This is the strip that meets the ground along the bottom of a dozer blade.

The blade's 6 mm face plate ends 76 mm above the ground. There it leans 21° from upright, with its lower end forward. The strip continues that face down to the ground, flush at the front, so that soil slides up without catching. It fits between two end plates 1,544 mm apart, which come down to 25 mm above the ground.

The tracks can push with 43 kN, spread along the blade. Stones, concrete and kerbs wear it constantly. It is welded on for life, and its rear corner shouldn't drag when the blade rests on level ground. Yearly need: 400.

Wear decides the material: 450 HB wear plate, cut to 1,544 × 80 mm, which reaches the ground along the leaning face.

I make it 12 mm thick, twice the face plate, and put all the extra thickness behind, so the front stays flush. With 43 kN along its bottom, each millimetre of length carries 28 N at 80 mm. That bends the strip to about 94 MPa at its top. The 6 mm face plate beside the weld sees four times that, about 375 MPa. Its S355 steel yields at 355 MPa, so a full push on the bottom alone would bend it for good. Before the blade is made, it needs five ribs 8 mm thick, evenly spaced between the end plates and welded to the strip, the face plate and the blade's back plate. Each then takes about 7 kN. The ribbed blade has still to be tested with a full push on the bottom alone.

Because the strip leans, a square-cut bottom would put its rear corner 3 mm below ground. A 40° bevel on the back cuts that corner away. That leaves a land 5 mm thick at the front, which is blunt enough to meet a kerb. The land is square to the leaning face, so a new strip still drags on the land's back edge, 1.8 mm lower than its front edge, until wear levels it. The bottom must be cut 21° off square instead, which takes 1.9 mm off the land's back edge and lays the land level.

The section is the same over the whole length, so one cut and one bevel finish it.

The part in FreeCAD (millimetres):

```python
"""Blade edge, lying on its front face (z = 0); x runs from the weld down to the ground."""

from math import radians, tan

import FreeCAD as App
import Part
from FreeCAD import Vector

WIDTH = 1560
BLADE_END = 8
BLADE_EDGE_L = 80
EDGE_T = 12
EDGE_LAND = 5
BEVEL = 40


def edge_section(length):
    return [(0, 0), (length, 0), (length, EDGE_LAND), (length - (EDGE_T - EDGE_LAND) / tan(radians(BEVEL)), EDGE_T), (0, EDGE_T)]


length = BLADE_EDGE_L
width = WIDTH - 2 * BLADE_END

points = [Vector(x, -width / 2, z) for x, z in edge_section(length)]
section = Part.Face(Part.makePolygon(points + points[:1]))
result = section.extrude(Vector(0, width, 0))

Part.show(result)
```
